Needed: 200,000 a year of the second gear in a servo's train. Besides passing torque, it passes on any push on the servo's horn. Take z = 0 at its underside, on its axis.

- It turns freely on a 1.2 mm hardened shaft.
- Driven at 3.8 to 1 by a 10-tooth pinion, module 0.25, 3.2 over the tips, 6.0 away, z = -0.4 to 1.4. Stalled, that pinion delivers 5.3 mN m.
- Drives, at 3.33 to 1, a 30-tooth wheel, module 0.3, 9.58 over the tips, on the same neighbouring shaft, z = 1.45 to 3.3.
- Above: the output gear's 3.4 mm hub at z = 3.7, which bears down on this gear.
- Below: a fixed curved rib at z = -0.05, radius 2.3 to 3.0, which takes that push. The driving gear's wheel lies at z = -0.4.

Grease on the teeth, damp air, a 10.3 mm room around.

I start from the wheel's teeth. They take 5.3 / 1.25 = 4.2 N at stall on a 1.0 mm face at module 0.25. With a form factor near 0.33 that is a little over 50 MPa, more than the 45 or so at which damp plain nylon yields. PA6-GF30 gives about 110, so I mould it in that.

The wheel has 38 teeth and is 9.8 mm over the tips. The 9-tooth pinion on top is shifted out by 0.7 of a module to 3.63 mm, which keeps a rim of 0.53 mm round the 1.24 mm bore. It rises to z = 3.65, so the output gear's hub lands on its end face after 0.05 mm.

The push then leaves through the underside onto the rib. For that reason the gate's dimple sits at radius 1.6 and ends at 2.3, where the rib begins, and the thrust face stays smooth.

The part in CadQuery (millimetres):

```python
"""Second gear."""

import math
import cadquery as cq


class Stage:
    def __init__(self, module, pinion, wheel, centres, way, shift, pinion_d, wheel_d, backlash):
        self.module, self.pinion, self.wheel = module, pinion, wheel
        self.centres, self.way, self.shift = centres, way, shift
        self.pinion_d, self.wheel_d, self.backlash = pinion_d, wheel_d, backlash


STAGES = [
    Stage(0.2, 9, 47, 5.6, 0, 0.5, 2.38, 9.65, 0.06),
    Stage(0.25, 10, 38, 6.0, 0, 0.45, 3.2, 9.8, 0.06),
    Stage(0.3, 9, 30, 6.0, 180, 0.7, 3.63, 9.58, 0.05),
    Stage(0.35, 8, 25, 6.0, 0, 0.6, 3.8, 9.65, 0.04),
]
PRESSURE_ANGLE, TIP_CLEAR = 20, 0.06
ROOT_ROUND = 0.25  # the root arc's least depth, in modules
LEAD_IN = 0.3
RUN = 0.04  # on the diameter, nylon on ground steel
SECOND_Z = (16.9, 17.9, 20.55)
DIMPLE_D, DIMPLE_H = 1.4, 0.25
SECOND_GATE = 1.6
POT_SHAFT_D = 1.2


def polar(radius, degrees):
    return radius * math.cos(math.radians(degrees)), radius * math.sin(math.radians(degrees))


def lead_in(d, x, y, z, way, size=LEAD_IN):
    """The cone that opens the mouth of a hole at z; way is 1 for a hole that runs up from there."""
    return cq.Solid.makeCone(d / 2 + size * 0.6, d / 2, size, cq.Vector(x, y, z), cq.Vector(0, 0, way))


def involute(angle):
    return math.tan(angle) - angle


def gear_outline(stage, pinion):
    """Involute teeth. A pinion has a tooth toward its wheel, and the wheel a gap toward the pinion."""
    alpha, all_teeth = math.radians(PRESSURE_ANGLE), stage.pinion + stage.wheel
    working = math.acos(stage.module * all_teeth / 2 * math.cos(alpha) / stage.centres)
    both_shifts = (involute(working) - involute(alpha)) * all_teeth / (2 * math.tan(alpha))
    if pinion:
        teeth, shift, tip, mate_tip = stage.pinion, stage.shift, stage.pinion_d / 2, stage.wheel_d / 2
    else:
        teeth, shift, tip, mate_tip = stage.wheel, both_shifts - stage.shift, stage.wheel_d / 2, stage.pinion_d / 2
    base, root, pitch = stage.module * teeth / 2 * math.cos(alpha), stage.centres - mate_tip - TIP_CLEAR, 360 / teeth
    # The backlash comes off the wheel, which leaves the pinion's teeth their full tips
    thickness = math.pi / 2 + 2 * shift * math.tan(alpha) - (0 if pinion else stage.backlash / stage.module)

    def half_angle(radius):
        return math.degrees(thickness / teeth + involute(alpha) - involute(math.acos(min(base / radius, 1))))

    # Under its base circle a pinion's flank runs radially to the root's arc
    start = max(base, root + ROOT_ROUND * stage.module)
    foot, foot_angle = root + ROOT_ROUND * stage.module if pinion else start, half_angle(start)
    flank = [(r, half_angle(r)) for r in (start + (tip - start) * f for f in (0, 0.15, 0.4, 0.7, 1))]
    first = stage.way + (0 if pinion else 180 + pitch / 2)
    outline = cq.Workplane("XY").moveTo(*polar(foot, first - foot_angle))
    for k in range(teeth):
        middle = first + k * pitch
        rising, falling = [polar(r, middle - a) for r, a in flank], [polar(r, middle + a) for r, a in flank]
        if start > foot:
            outline = outline.lineTo(*rising[0])
        outline = (
            outline.spline(rising[1:], includeCurrent=True)
            .threePointArc(polar(tip, middle), falling[-1])
            .spline(falling[-2::-1], includeCurrent=True)
        )
        if start > foot:
            outline = outline.lineTo(*polar(foot, middle + foot_angle))
        outline = outline.threePointArc(polar(root, middle + pitch / 2), polar(foot, middle + pitch - foot_angle))
    return outline.close()


def gate_dimple(x):
    return cq.Solid.makeCone(DIMPLE_D / 2, DIMPLE_D / 2 - DIMPLE_H / 5, DIMPLE_H, cq.Vector(x, 0, 0))


stage = 1
heights = SECOND_Z
shaft_d = POT_SHAFT_D
gate_x = SECOND_GATE

under, wheel_top, top = heights
wheel = gear_outline(STAGES[stage], False).extrude(wheel_top - under)
pinion = gear_outline(STAGES[stage + 1], True).extrude(top - under)
bore = cq.Workplane("XY").circle((shaft_d + RUN) / 2).extrude(top - under)

result = (
    wheel.union(pinion)
    .cut(bore)
    .cut(cq.Workplane(obj=lead_in(shaft_d + RUN, 0, 0, 0, 1)))
    .cut(cq.Workplane(obj=gate_dimple(gate_x)))
)
```
